Cooling air leaves a compressor cabinet through a window 538 mm wide and 165 mm high in its 1.5 mm steel rear panel, and this guard closes the window from inside. It must let out about 550 m³/h with little resistance, yet keep out a 12.5 mm test sphere (IP20). From the window's centre, the panel is flat inside for 300 mm to each side, and cable mounts limit the guard to 95 mm above and below. The machine runs indoors without a break, and 300 guards are needed a year.

Air and fingers pull in opposite directions here, so I use a diamond mesh with narrow strands. The openings measure 25.2 x 10.2 mm across their corners. The largest ball that passes is 9.5 mm, which leaves 3 mm to the test sphere.

The strands are 2 mm wide and the mesh repeats every 30.5 x 12.4 mm, so 68% of it is open. Through the 0.089 m² window, 550 m³/h then flows at 0.153 / (0.089 × 0.68) = 2.5 m/s.

The sheet is 1 mm DC01, 584 x 187 mm. It laps the panel by 23 mm at the sides and 11 mm above and below, where it is spot welded, and it stays inside the cable mounts. The openings run on past the window's edges, so no blind strip narrows the outlet.

For 300 a year the diamonds are cut from flat sheet. Grille and panel are powder coated.

The part in build123d (millimetres):

```python
"""Rear grille."""

import math
from build123d import *

UP = (0, 0, 1)
WINDOW_W = 538
REAR_WINDOW_H = 165
MESH_LONG, MESH_SHORT, MESH_STRAND, MESH_T = 30.5, 12.4, 2, 1
MESH_LAP_X, MESH_LAP_Z = 23, 11  # behind the panel
RETURN_X = 143
SUPPLY_X = 215
GLAND_X = (RETURN_X + SUPPLY_X) / 2
GLAND_ROOM = 22


def diamond():
    """Corners of one opening of the mesh."""
    share = 1 - MESH_STRAND * math.hypot(MESH_LONG, MESH_SHORT) / (MESH_LONG * MESH_SHORT)
    a, b = share * MESH_LONG / 2, share * MESH_SHORT / 2
    return [(a, 0), (0, b), (-a, 0), (0, -b)]


def mesh_spots(window_h):
    columns, rows = round(WINDOW_W / MESH_LONG), round(window_h / MESH_SHORT)
    return [(i * MESH_LONG / 2, j * MESH_SHORT / 2) for j in range(-rows, rows + 1) for i in range(-columns, columns + 1) if (i + j) % 2 == 0]


def grille_outline(window_h, notched=False):
    x, y = WINDOW_W / 2 + MESH_LAP_X, window_h / 2 + MESH_LAP_Z
    left, right, low = GLAND_X - GLAND_ROOM / 2, GLAND_X + GLAND_ROOM / 2, window_h / 2 + MESH_T
    notch = [(right, y), (right, low), (left, low), (left, y)]
    return [(-x, -y), (x, -y), (x, y), *notch * notched, (-x, y)]


REAR_MESH = mesh_spots(REAR_WINDOW_H)
outline = grille_outline(REAR_WINDOW_H)
spots = REAR_MESH

opening = Wire.make_polygon(diamond())
with BuildPart() as mesh:
    extrude(Face(Wire.make_polygon(outline), [Pos(*spot) * opening for spot in spots]), MESH_T, dir=UP, clean=False)

result = mesh.part
```
